- Job: ends the cross beam of a wheeled patient-lifting frame, so that the beam can be bolted between two side rails.
- Beam: rectangular tube, 60 mm fore and aft, 50 mm high, 3 mm wall, centred on the part.
- Rail side: a flat pad 150 x 60 mm with four M10 threads, 122 mm apart fore and aft and 32 mm apart in height, about the same centre. The rail is 70 mm high, and nothing should stand above or below it.
- Load at each end: 425 N m about the beam's axis, with 850 N downwards.
- The joined beam is powder coated, so its inside must be able to breathe.
- Indoor use; hands touch the edges when the frame is carried.
- 200 a year.

The load is mostly torque in the plane of the joint, so this can be a flat plate: laser-cut S235, 6 mm thick, which welds to the tube. It matches the pad at 150 x 60 mm. That leaves 5 mm above and below the 50 mm tube for the weld.

The four holes are 11 mm for M10. Each lies 63 mm from the centre, so the torque puts 425 / (4 x 0.063) = 1.7 kN of shear on a bolt. The bolt axes stand 31 mm clear of the tube's sides, which leaves room for weld, head and key.

A 44 x 34 mm window vents the beam. The tube's bore is 54 x 44 mm, so 5 mm of plate remains inside the wall all round and the weld has metal behind it. Outer corners have a 5 mm radius, and tumbling breaks the cut edges.

The part in CadQuery (millimetres):

```python
"""Beam flange."""

import cadquery as cq

CLEAR = {3: 3.4, 4: 4.5, 5: 5.5, 6: 6.6, 8: 9, 10: 11}
FLANGE_L = 150
FLANGE_H = 60
FLANGE_T = 6
FLANGE_BOLTS = (122, 32)
FLANGE_WINDOW = (44, 34)


flange = (
    cq.Workplane("XY")
    .rect(FLANGE_L, FLANGE_H)
    .extrude(FLANGE_T)
    .edges("|Z")
    .fillet(5)
)

# vents the beam
window = (
    cq.Workplane("XY")
    .rect(*FLANGE_WINDOW)
    .extrude(FLANGE_T)
    .edges("|Z")
    .fillet(8)
)

bolts = (
    cq.Workplane("XY")
    .rarray(*FLANGE_BOLTS, 2, 2)
    .circle(CLEAR[10] / 2)
    .extrude(FLANGE_T)
)

result = flange.cut(window).cut(bolts)
```
